A driverless truck's white plastic body has a sunken field over its top and sloping brow. A dark cover fills the upper part of it and holds the operating parts.

- The field's floor slopes 3 degrees on top and 40 degrees on the brow. Its knee is rounded at 22 mm. It is flat to 270 mm on each side of the middle.
- From the knee the cover reaches 128 mm back to the far face of a bulkhead. A front panel begins 87 mm down the brow.
- A console is centred 47 mm down the brow. Its tray is 49 mm long and widens upward from about 247 to 300 mm, measured before its corners are rounded. Two M4 screws hold it, 153 mm to each side and 6 mm above its centre.
- A key switch, 19 mm in diameter with flats 16 apart, sits 205 mm to one side, level with the console's centre.
- Under the console and the key switch the field's floor has a window, 460 mm wide and from 15 to 86 mm down the brow.
- People lean on it and press the buttons hard.

Thin plastic would give under a leaning hand and hold no thread, so this is 2 mm DC01 sheet, cut by laser, with one bend of 37 degrees. It is glued to the field's floor.

The bend has an outside radius of 18 mm, so 16 inside. That is tighter than the body's 22 mm knee, so the sheet bridges the knee and both flat parts lie on the floor, above its window and beside it. The cover is 538 mm wide, 1 mm short of the flat floor's edge on each side, and ends 85 mm down the brow, just short of the front panel.

The lower edge finds no floor between the window's sides, for the window reaches 1 mm past it. Below the console's opening only a strip of 12.5 x 2 mm is left, about 250 mm long. Alone, with both ends held, it would see 750 MPa under a hand that leans on it with 200 N, and DC01 yields at 280 or less. So a steel bar 8 mm wide, 12 deep and 440 long is welded under this strip, with its middle 77 mm down the brow. It hangs in the window and ends 10 mm short of each side. The welds are short and run along its lower side, where 4 mm of sheet is left for them. Even if it is held only beside the window, it bears that hand at 120 MPa and sags less than 2 mm.

The console's opening follows its tray with about 1.2 mm all round, room for the rounded corner under the console's lip. Two 5.4 mm holes take clinch nuts, since 2 mm of sheet is too thin for an M4 thread. The key switch's hole has two flats, which keep the barrel from turning. The edges of its outline are broken by hand before powder coating.

CAD program (build123d, mm):

```python
"""Top cover, where it sits on the truck: x runs forward, y up from the floor and z across from the middle, with the key switch on +z. The corner of its knee is at x 314, y 1472.5."""

import math
from build123d import *

SIDES = (-1, 1)
EDGE_BREAK = 0.3  # on cut edges that a hand meets, before painting
BULK_X = 186
BODY_FRONT = 460
BODY_TOP = 1488
DRAFT = 3
BROW = 40
KNEE_X = 320
WELL_DEEP = 18
LID_T = 2
LID_Y = 269
BROW_SPLIT = 85
GLUE = 0.2
LID_BEND = 18
CONSOLE_S = 47
CONSOLE_W = (292, 244)
CONSOLE_L = 44
CONSOLE_SCREW = (153, 6)
CONSOLE_WALL = 2.3
CLINCH_D = 5.4
LIP_R = 1.2
KEY_SWITCH = (-205, 0)
LOCK_D = 19
LOCK_FLATS = 16
EDGE_BAR = (440, 8, 12)  # length, width, depth; it stiffens the lower edge over the window
EDGE_BAR_S = 77


def tan(degrees):
    return math.tan(math.radians(degrees))


def towards(degrees):
    return Vector(math.cos(math.radians(degrees)), math.sin(math.radians(degrees)))


def both_u(half):
    """Corners and their mirror images in u."""
    return [*half, *[(-u, v, r) for u, v, r in reversed(half)]]


def inset(corners, by, closed=True):
    """The same corners, moved to the left of their way."""
    moved = []
    for k, (u, v, r) in enumerate(corners):
        a, b = corners[k - 1], corners[(k + 1) % len(corners)]
        come, go = Vector(u - a[0], v - a[1]).normalized(), Vector(b[0] - u, b[1] - v).normalized()
        if not closed:
            come, go = (go if k == 0 else come), (come if k == len(corners) - 1 else go)
        step = Vector(-come.Y - go.Y, come.X + go.X) * (by / (1 + come.dot(go)))
        moved.append((u + step.X, v + step.Y, r and r - math.copysign(1, come.cross(go).Z) * by))
    return moved


def outline(corners):
    """A face with these corners, each rounded by its radius."""
    points, arcs = [Vector(*c[:2]) for c in corners], []
    for k, (p, corner) in enumerate(zip(points, corners)):
        come, go = (p - points[k - 1]).normalized(), (points[(k + 1) % len(points)] - p).normalized()
        reach = corner[2] * tan(come.get_angle(go) / 2) if len(corner) > 2 else 0
        arcs.append((p - come * reach, come, p + go * reach))
    edges = []
    for (start, way, end), (following, _, _) in zip(arcs, arcs[1:] + arcs[:1]):
        if (end - start).length > 1e-6:
            edges.append(Edge.make_tangent_arc(start, way, end))
        edges.append(Edge.make_line(end, following))
    face = Face(Wire(edges))
    return face if face.normal_at().Z > 0 else -face


def strip(path, thickness):
    """The section of a bent sheet whose outside follows the path."""
    return outline([*path, *reversed(inset(path, thickness, closed=False))])


def facing(point, way, across=None):
    """A place at the point whose z looks that way."""
    return Plane(origin=point, z_dir=way, x_dir=across).location


def dress_rim(sheet, thickness):
    """Breaks the cut outline of the folded sheet at hand on both faces; this is done by hand, with a flap disc."""
    cut_faces = sheet.faces().filter_by(lambda face: face.area < 0.7 * thickness * face.outer_wire().length)
    rims = [e for skin in sheet.faces() - cut_faces for e in skin.outer_wire().edges()]
    fillet([e for e in cut_faces.edges() if e in rims], EDGE_BREAK)


TOOL_X, TOOL_Z = 150, 250  # the body's side view starts behind and below the cover


def body_side(front):
    """The body seen from the side, as far as that x."""
    back = TOOL_X - 50
    return [(back, TOOL_Z, 0), (front, TOOL_Z, 0), (front, BODY_TOP - (front - KNEE_X) * tan(BROW), 34), (KNEE_X, BODY_TOP, 40), (back, BODY_TOP + (KNEE_X - back) * tan(DRAFT), 0)]


def on_brow(depth, down):
    """The point (x, z) so deep under the brow and so far down from its knee."""
    u, v, _ = inset(body_side(BODY_FRONT), depth)[3]
    return u + towards(-BROW).X * down, v + towards(-BROW).Y * down


LID_DEPTH = WELL_DEEP - LID_T - GLUE
LID_PATH = [(*on_brow(LID_DEPTH, BROW_SPLIT), 0), (*on_brow(LID_DEPTH, 0), LID_BEND), (BULK_X, on_brow(LID_DEPTH, 0)[1] + (on_brow(LID_DEPTH, 0)[0] - BULK_X) * tan(DRAFT), 0)]
CONSOLE_AT = facing((on_brow(LID_DEPTH, CONSOLE_S)[0], 0, on_brow(LID_DEPTH, CONSOLE_S)[1]), (towards(BROW).Y, 0, towards(BROW).X), (0, 1, 0))
CONSOLE_EDGE = both_u([(CONSOLE_W[1] / 2, -CONSOLE_L / 2, 18), (CONSOLE_W[0] / 2, CONSOLE_L / 2, 6)])
CONSOLE_SCREWS = [(side * CONSOLE_SCREW[0], CONSOLE_SCREW[1]) for side in SIDES]


def double_d(play=0):
    """The section of the key switch's barrel; its flats keep it from turning."""
    with BuildSketch(mode=Mode.PRIVATE) as barrel:
        Circle(LOCK_D / 2 + play)
        Rectangle(LOCK_FLATS + 2 * play, 2 * LOCK_D, mode=Mode.INTERSECT)
    return barrel.sketch_local


console, lock = Plane(Plane.XZ.location.inverse() * CONSOLE_AT), double_d(0.15)
with BuildPart() as cover:
    extrude(strip(LID_PATH, LID_T), LID_Y, both=True)
    with BuildSketch(console):
        add(outline(inset(CONSOLE_EDGE, -CONSOLE_WALL - LIP_R)))
        with Locations(*CONSOLE_SCREWS):
            Circle(CLINCH_D / 2)
        with Locations(KEY_SWITCH):
            add(lock)
    extrude(amount=-LID_T, mode=Mode.SUBTRACT)
    dress_rim(cover, LID_T)
    with BuildSketch(console.offset(-LID_T)):  # the bar, welded under the strip below the console
        with Locations((0, CONSOLE_S - EDGE_BAR_S)):
            Rectangle(*EDGE_BAR[:2])
    extrude(amount=-EDGE_BAR[2])

result = cover.part
```
